This shaft carries the rotor of an outer-rotor fan motor. Torque goes from rotor to wheel directly, so the shaft takes only weight and thrust.

Measure from its front end, which sits at the bottom of a blind steel bore, 25 mm H7 and 24 mm deep, and must never work loose. Two 6204 bearings (20 mm bore, 14 mm wide) have their front faces at 28 and 119 mm. A loose spacer ring with a 20.2 mm bore fills the room between them. The bearings and spacer go on from the rear. The rotor pulls the shaft forward with 90 N, and the rear inner ring must hold it back. A rubber cap closes the housing at 145 mm.

The turning parts weigh 90 N, acting within 10 mm of the front bearing's middle. Speed is 2,750 rpm. Make 4,000 a year.

Weight bends the shaft by at most 90 N × 10 mm = 0.9 N m, about 1 MPa at 20 mm diameter. The bearings' bore sets the size, and fits matter more than strength. C45 is turned from bar and its three seats are ground in one holding, so that they share an axis.

The front 28 mm is a head of 25.04 mm, pressed into the bore with 0.04 mm of grip. A shallow flat along it lets air out of the blind hole. The head's rear end is the shoulder for the front bearing.

Both bearing seats are 20.01 mm. Between them the shaft drops to 19.4 mm, so the front bearing is pressed over short lengths only, and less is ground.

Behind the rear bearing a groove 19 mm in diameter and 1.3 mm wide takes a standard circlip, which holds the 90 N. The shaft ends at 137 mm, 8 mm short of the cap.

The part in OpenSCAD (millimetres):

```openscad
// Shaft. Its front end lies at z = 228, and z grows toward the rear:
// take 228 off a z here to get the distance from the front end.

$fn = 96;

SHAFT_D = 20;
SHAFT_HEAD = 25;
SHAFT_Z = 228;
SHAFT_END = 365;
SHAFT_WAIST = 19.4;
VENT_FLAT = 12.25;
HUB_GRIP = 0.04;
SEAT_GRIP = 0.01;
BEARING_W = 14;
FRONT_BEARING = 256;
REAR_BEARING = 347;
// DIN 471 for a shaft of 20
GROOVE_D = 19;
GROOVE_W = 1.3;
GROOVE_Z = REAR_BEARING + BEARING_W;
eps = 0.01;

module turned(corners) {
    rotate_extrude()
        polygon(corners);
}

module flat_ring(outside, bore, t) {
    linear_extrude(t)
        difference() {
            circle(d = outside);
            circle(d = bore);
        }
}

// From the rear end to the head.
function shaft_outline() =
    let (
        seat = (SHAFT_D + SEAT_GRIP) / 2,
        head = (SHAFT_HEAD + HUB_GRIP) / 2,
        waist = SHAFT_WAIST / 2,
        front = FRONT_BEARING + BEARING_W
    )
    [
        [SHAFT_D / 2 - 1, SHAFT_END],
        [seat, SHAFT_END - 1],
        [seat, REAR_BEARING],
        [waist, REAR_BEARING - 2],
        [waist, front + 2],
        [seat, front],
        [seat, FRONT_BEARING],
        [head, FRONT_BEARING],
        [head, SHAFT_Z + 1],
        [SHAFT_HEAD / 2 - 1, SHAFT_Z]
    ];

difference() {
    turned(concat([[0, SHAFT_END]], shaft_outline(), [[0, SHAFT_Z]]));

    translate([0, 0, GROOVE_Z])
        flat_ring(SHAFT_HEAD, GROOVE_D, GROOVE_W);

    // lets the air out of the hub's bore
    translate([VENT_FLAT, -SHAFT_HEAD / 2, SHAFT_Z - eps])
        cube([SHAFT_HEAD, SHAFT_HEAD, FRONT_BEARING - SHAFT_Z + 2 * eps]);
}
```
